The left wing tip of an exhibition aircraft must glow red when the hall's light falls through it; there is no lamp. Its skin is given. It starts at the wing's end face, 450 mm from the centreline, 44 mm in chord and 5.6 thick, and sweeps upward to a fine point 500 mm out and 34 mm higher.

Measured aft from the same datum as the leading edge (177), the wing's end face has a 2 mm steel dowel at 190.5, standing 8 mm proud, and a hole of 2.4 mm, 5 deep, at 201. Both follow the wing's droop of 2.6 degrees. Glue holds the joint.

People touch wing tips: allow 3 N at the very end. The model is wiped with a damp cloth. Ten a year.

Light has to pass through the whole piece, so it is solid clear resin, tinted red. It is printed on its root face, where the marks of the supports vanish in the joint, then polished and lacquered against wiping.

The point lies 50 mm out from the joint and 34 mm above it, so at worst the end load has a lever of 60 mm: 3 N × 60 mm = 180 N·mm. The steel dowel could carry that alone at 180 / 0.785 = 229 MPa, under the 400 MPa or so at which cold-drawn pin steel yields, and the glued face helps. Its hole in the lens is 2.4 mm wide and 9 mm deep, which leaves 1 mm for glue, so that the faces close first. It ends before the tip turns up steeply.

One round dowel would let the lens rotate. A printed peg, 2 mm thick and 4 long with a chamfered end, enters the wing's second hole and sets the angle roughly. Peg and dowel each have 0.2 mm of play a side and stand 10.5 mm apart, so the lens can still turn by 0.4 / 10.5, or 2.2 degrees, which makes a step of about 1 mm at the trailing edge. The skins are therefore lined up by hand and taped while the glue sets. The lens thins steadily from 5.6 mm to 1.3 mm at the point.

The part in build123d (millimetres):

```python
"""Tip lens left."""

import math
from functools import cache
from build123d import *

ROD_PLAY = 0.4  # on the diameter of rods, wires and pegs in printed channels
SPARE = 1  # room for glue at the end of a blind hole, so that the joint's faces close first
LEAD = 0.3  # lead-in chamfers
EDGE = 0.9  # thickness of trailing edges
INNER_X, OUTER_X, LENS_X = 132, 302, 450
WING_Z, ANHEDRAL = 42.5, 2.6
CHINE = 15  # the more a section's nose droops, the sharper it is; at this droop it is a wedge


def wing_z(x):
    return WING_Z - (x - INNER_X) * math.tan(math.radians(ANHEDRAL))


WING = (
    (16, 29, 112, 284, 30, 0, 15),
    (27, 30.5, 112, 286, 30, 0, 14),
    (37, 32.5, 121, 284, 27.5, 0, 12.5),
    (47, 35.5, 138, 277, 22.5, 0, 8),
    (58, 38.7, 152, 269, 17, 0, 4.5),
    (72, 41, 162, 264, 13.6, 0, 2),
    (95, 42.3, 171, 261, 12, 0, 0.5),
    (INNER_X, WING_Z, 175, 258, 11.5, 0, 0),
    (170, wing_z(170), 176, 254, 11, 0, 0),
    (OUTER_X, wing_z(OUTER_X), 176, 240, 9, 0, 0),
    (LENS_X, wing_z(LENS_X), 177, 221, 5.6, 0, 0),
)
TIP_LENS = (
    WING[-1],
    (459, 28.2, 177, 219, 5.3, 6, 0),
    (468, 30.2, 177.5, 216.5, 4.8, 20, 0),
    (477, 34.6, 178.5, 213.5, 4, 33, 0),
    (486, 42, 181, 210.5, 3, 45, 0),
    (494, 52, 186.5, 207.5, 2.1, 55, 0),
    (499.5, 62, 196, 205, 1.3, 62, 0),
)
TIP_DOWEL_D, TIP_DOWEL_L, TIP_DOWEL_DEEP, TIP_DOWEL_Y = 2, 20, 12, 190.5  # ISO 2338; carries the tip lens in a drilled hole
PEG_D, PEG_L, PEG_Y = 2, 4, 201  # clocks the tip lens
DOWN = Rot(180, 0, 0)


def spaced(rows, count, crowd=0):
    """Rows at even steps (closer toward the ends, by `crowd`), on curves that pass through the given ones and never overshoot them."""
    steps = [math.dist(a[:4], b[:4]) for a, b in zip(rows, rows[1:])]
    rates = [[(v - u) / h for u, v in zip(a, b)] for a, b, h in zip(rows, rows[1:], steps)]
    slopes = [rates[0], *([2 * p * q / (p + q) if p * q > 0 else 0 for p, q in zip(a, b)] for a, b in zip(rates, rates[1:])), rates[-1]]
    out = []
    for i in range(count):
        u = i / (count - 1)
        s, k = sum(steps) * (u - crowd * math.sin(math.tau * u) / math.tau), 0
        while k < len(steps) - 1 and s > steps[k]:
            s, k = s - steps[k], k + 1
        t, h = s / steps[k], steps[k]
        ends = zip(rows[k], rows[k + 1], slopes[k], slopes[k + 1])
        out.append([a + t * t * (3 - 2 * t) * (b - a) + t * (1 - t) * h * ((1 - t) * p - t * q) for a, b, p, q in ends])
    return out


def foil_section(nose, aft, up, chord, thick, edge, droop=0):
    """A NACA four-digit section with a blunt trailing edge."""
    points = []
    for k in range(-10, 11):
        s = (1 - math.cos(k * math.pi / 10)) / 2
        t = s ** (1 + 0.8 * droop / CHINE)
        half = 5 * (thick - edge / 3) * (0.2969 * t**0.5 - 0.126 * t - 0.3516 * t**2 + 0.2843 * t**3 - 0.1036 * t**4) + edge * t / 2
        points.append(nose + aft * (chord * s) + up * (math.copysign(half, k) - droop * max(1 - 2 * s, 0) ** 2))
    run = [math.sin(k * math.pi / 24) for k in range(-10, 11)]
    return Face(Wire([Edge.make_spline(points, parameters=run), Edge.make_line(points[-1], points[0])]))


@cache
def foil(rows, count, edge=EDGE, wall=0):
    sections = []
    for x, z, front, back, thick, lean, droop in spaced(rows, count):
        up = Vector(0, 0, 1).rotate(Axis.Y, -lean)
        sections.append(foil_section(Vector(x, front + wall, z), Vector(0, 1, 0), up, back - front - 2 * wall, thick - 2 * wall, edge - 2 * wall, droop))
    with BuildPart() as body:
        loft(sections)
    return body.part


def socket(d, depth, clear=0.5):
    """A blind hole down from z = 0, with its lead-in."""
    r = d / 2
    with BuildPart() as hole:
        with BuildSketch(Plane.XZ):
            Polygon((0, -depth), (r, -depth), (r, -LEAD), (r + LEAD, 0), (r + LEAD, clear), (0, clear), align=None)
        revolve(axis=Axis.Z)
    return hole.part


def spanwise(x, y, side=1):
    """A place in the outer wing's middle plane; its z points outboard."""
    return Pos(side * x, y, wing_z(x)) * Rot(0, side * (90 + ANHEDRAL), 0)


TIP_DOWEL_PLACES = [spanwise(LENS_X, TIP_DOWEL_Y, side) for side in (1, -1)]


@cache
def make_tip_lens_left():
    """The upswept tip, in clear resin that is tinted like a navigation light."""
    with BuildPart() as lens:
        add(foil(TIP_LENS, 16))
        with Locations(spanwise(LENS_X, PEG_Y)):
            Cylinder(PEG_D / 2, 2 * PEG_L)
        chamfer(lens.faces().sort_by(Axis.X)[0].edges(), LEAD)
        with Locations(TIP_DOWEL_PLACES[0] * DOWN):
            add(socket(TIP_DOWEL_D + ROD_PLAY, TIP_DOWEL_L - TIP_DOWEL_DEEP + SPARE), mode=Mode.SUBTRACT)
    return lens.part


result = make_tip_lens_left()
```
